Two of these are needed a year, one for each wheel of a slow show robot. Each holds a 15 mm live axle in two sealed 6902 bearings, 15 x 28 x 7 mm. From the inboard end, the bearings occupy 0 to 7 mm and 86 to 93 mm. The frame supports the housing in 34 mm bores from 2 to 32 mm, where only the two 3 mm walls of a tube touch it, and from 52 to 88 mm; the outer face of the second support has two M5 threads, 24 mm above and below the axis. The wheel hub begins 124 mm from the inboard end. The wheel load, at most 450 N, acts at 159 mm and puts about 810 N on the outer bearing. A chain pulls with about 270 N, 6 mm inboard of the housing. The bearings are pressed on the axle, so their outer rings must slide in. Floors are dry.

All but the two screw holes shares one axis, so the housing is turned from 6061-T6 bar, bored from both ends and anodised.

The body is 33.95 mm across, which slides into the 34 mm supports. Each end has a 28 mm H7 seat, 7 mm deep, for a sliding outer ring. Between them the bore narrows to 25 mm, leaving a 1.5 mm shoulder behind each bearing. The wall is about 3 mm round the bearings and 4.5 mm between them.

A 62 x 5 mm flange at the outboard end lies on the support's outer face. Two 5.5 mm holes match its M5 threads, so the housing goes in from the wheel side and can come out the same way. The flange ends flush with the outer bearing, 31 mm short of the wheel hub.

The part in build123d (millimetres):

```python
"""Bearing housing."""

from math import cos, hypot, radians, sin, tan
from build123d import *

BEARING_6902 = (15, 28, 7)
HOUSING_X, HOUSING_D, HOUSING_BORE, HOUSING_FLANGE_D, HOUSING_FLANGE_T, HOUSING_BOLT_R = 126, 34, 25, 62, 5, 24
BLOCK_X = 178
BLOCK_T = 36
HOUSING_END = BLOCK_X + BLOCK_T + HOUSING_FLANGE_T


def outline(*corners):
    """A face through corners (x, y) or (x, y, radius). A radius is cut back to what its two sides leave room for."""
    points = [Vector(c[0], c[1]) for c in corners]
    sides = [b - a for a, b in zip(points, points[1:] + points[:1])]
    halves = [radians(a.get_angle(b)) / 2 for a, b in zip(sides[-1:] + sides, sides)]
    wanted = [c[2] * tan(h) if len(c) > 2 and h > 0.005 else 0 for c, h in zip(corners, halves)]
    room = [min(1, (s.length - 0.4) / (a + b)) if a + b else 1 for s, a, b in zip(sides, wanted, wanted[1:] + wanted[:1])]
    ends, edges = [], []
    for i, p in enumerate(points):
        back, before, after = wanted[i] * min(room[i - 1], room[i]), sides[i - 1].normalized(), sides[i].normalized()
        ends.append((p - before * back, p + after * back))
        edges.append([Edge.make_tangent_arc(ends[i][0], before, ends[i][1])] if back else [])
    face = Face(Wire([e for i, arc in enumerate(edges) for e in (*arc, Edge.make_line(ends[i][1], ends[(i + 1) % len(ends)][0]))]))
    return face if face.normal_at().Z > 0 else -face


def ring(radius, count, start=0):
    return [(radius * cos(radians(start + 360 * i / count)), radius * sin(radians(start + 360 * i / count))) for i in range(count)]


def section(*profile):
    """Half the section of a turned piece, from (diameter, z) or (diameter, z, chamfer)."""
    return Plane.XZ * outline(*[(d / 2, z) for d, z in chamfered(profile)])


def chamfered(profile):
    corners = []
    for i, (d, z, *size) in enumerate(profile):
        for other in (profile[i - 1], profile[(i + 1) % len(profile)]) if size else ():
            share = size[0] / hypot((other[0] - d) / 2, other[1] - z)
            corners.append((d + (other[0] - d) * share, z + (other[1] - z) * share))
        corners += [] if size else [(d, z)]
    return corners


def hole(at, along, d, depth, **more):
    """A drilled hole. With tap it is drawn at the thread's size, to tap_depth if it is blind; with ream at the reamer's."""
    return {"at": tuple(at), "along": tuple(along), "d": d, "depth": depth, **more}


def drill(holes):
    for h in holes:
        d, depth, wide = h["d"], h["depth"], h.get("tap") or h.get("ream") or h["d"]
        full = h.get("tap_depth", depth - 0.01)
        profile = [(0, -0.5), (wide, -0.5), *([(wide, full), (d, full)] if wide != d else []), (d, depth), (0, depth + 0.3 * d)]
        add(Plane(h["at"], z_dir=h["along"]) * Solid.revolve(section(*profile), 360, Axis.Z), mode=Mode.SUBTRACT)


SLIDING_SEAT_D = BEARING_6902[1]
SEAT_L = BEARING_6902[2]
HOUSING_L = HOUSING_END - HOUSING_X
HOUSING = [(SLIDING_SEAT_D, 0, 0.4), (HOUSING_D - 0.05, 0, 0.5), (HOUSING_D - 0.05, HOUSING_L - HOUSING_FLANGE_T), (HOUSING_FLANGE_D, HOUSING_L - HOUSING_FLANGE_T), (HOUSING_FLANGE_D, HOUSING_L, 0.5), (SLIDING_SEAT_D, HOUSING_L, 0.4),
           (SLIDING_SEAT_D, HOUSING_L - SEAT_L), (HOUSING_BORE, HOUSING_L - SEAT_L), (HOUSING_BORE, SEAT_L), (SLIDING_SEAT_D, SEAT_L)]
HOUSING_BOLTS = ring(HOUSING_BOLT_R, 2, 90)
HOUSING_HOLES = [hole((x, y, HOUSING_L), (0, 0, -1), 5.5, HOUSING_FLANGE_T + 1) for x, y in HOUSING_BOLTS]

with BuildPart() as housing:
    revolve(section(*HOUSING), Axis.Z)
    drill(HOUSING_HOLES)

result = housing.part
```
